Five pull cords of a wrist-driven child's hand gather at one point on the forearm cuff before they cross the wrist. This part guides them there.

1. It sits in a post on the cuff: a 4.0 mm hole, 4 mm long. Behind the post a space 5.6 mm across is free.
2. All five cords pass through together. Each is a 0.8 mm polyethylene braid.
3. Behind the post they arrive at up to 37° from the hole's axis with the adjusters in mid-range. In front they leave at up to 27°, and the direction changes as the wrist bends.
4. The most loaded cord carries 65 N. Cords slide through by up to 3.5 mm at each grip.
5. The net pull on the part is forward, toward the hand.
6. No lubricant; sweat and dust are present. Need: 300 a year.

Cord wear decides this part. Five 0.8 mm cords pack into a circle of about 2.2 mm, so the bore is 2.5 mm.

Both ends open in bells of 3 mm radius. The rear one rises by 0.8 mm, which turns its surface to 43° and covers the 37° approach. The front one rises by 0.45 mm and reaches 32°, enough for 27°. At 65 N the cord presses with 65 / (3 x 0.8) = 27 MPa, which acetal carries while staying slippery when dry.

The body is 4.1 mm across, a press fit in the 4.0 mm hole. A rim of 5 mm diameter and 0.8 mm thickness stays behind the post, so the forward pull seats the part. Overall length is 4.8 mm. Every surface is round about one axis, so it is turned from bar and bored from both ends.

The model, in OpenSCAD:

```openscad
// Cord eye. Goes in from behind, so that the cords draw its rim against the post.

$fn = 96;

eye_d = 4.1;
eye_l = 4;
eye_bore = 2.5;
eye_rim_d = 5;
eye_rim = 0.8;
eye_r = 3;
eye_rises = [0.8, 0.45];  // its bell mouths, behind and in front

bell_steps = 24;
eps = 0.01;

function bell_length(r, rise) = sqrt(pow(r, 2) - pow(r - rise, 2));

// A bell's arc as [widening, depth], from its mouth to the bore.
function bell(r, rise) =
    let (depth = bell_length(r, rise), sweep = asin(depth / r))
    [for (i = [0 : bell_steps])
        let (a = sweep * (1 - i / bell_steps))
        [r * (1 - cos(a)), depth - r * sin(a)]];

// A cord's way along Z, which opens at both ends in a bell of [radius, rise].
module fairlead(bore, length, bell0, bell1) {
    first = bell(bell0[0], bell0[1]);
    last = bell(bell1[0], bell1[1]);
    rotate_extrude()
        polygon(concat(
            [[0, -eps], [bore / 2 + bell0[1], -eps]],
            [for (p = first) [bore / 2 + p[0], p[1]]],
            [for (i = [bell_steps : -1 : 0]) [bore / 2 + last[i][0], length - last[i][1]]],
            [[bore / 2 + bell1[1], length + eps], [0, length + eps]]
        ));
}

difference() {
    union() {
        cylinder(d = eye_rim_d, h = eye_rim);
        cylinder(d = eye_d, h = eye_rim + eye_l);
    }
    fairlead(eye_bore, eye_rim + eye_l, [eye_r, eye_rises[0]], [eye_r, eye_rises[1]]);
}
```
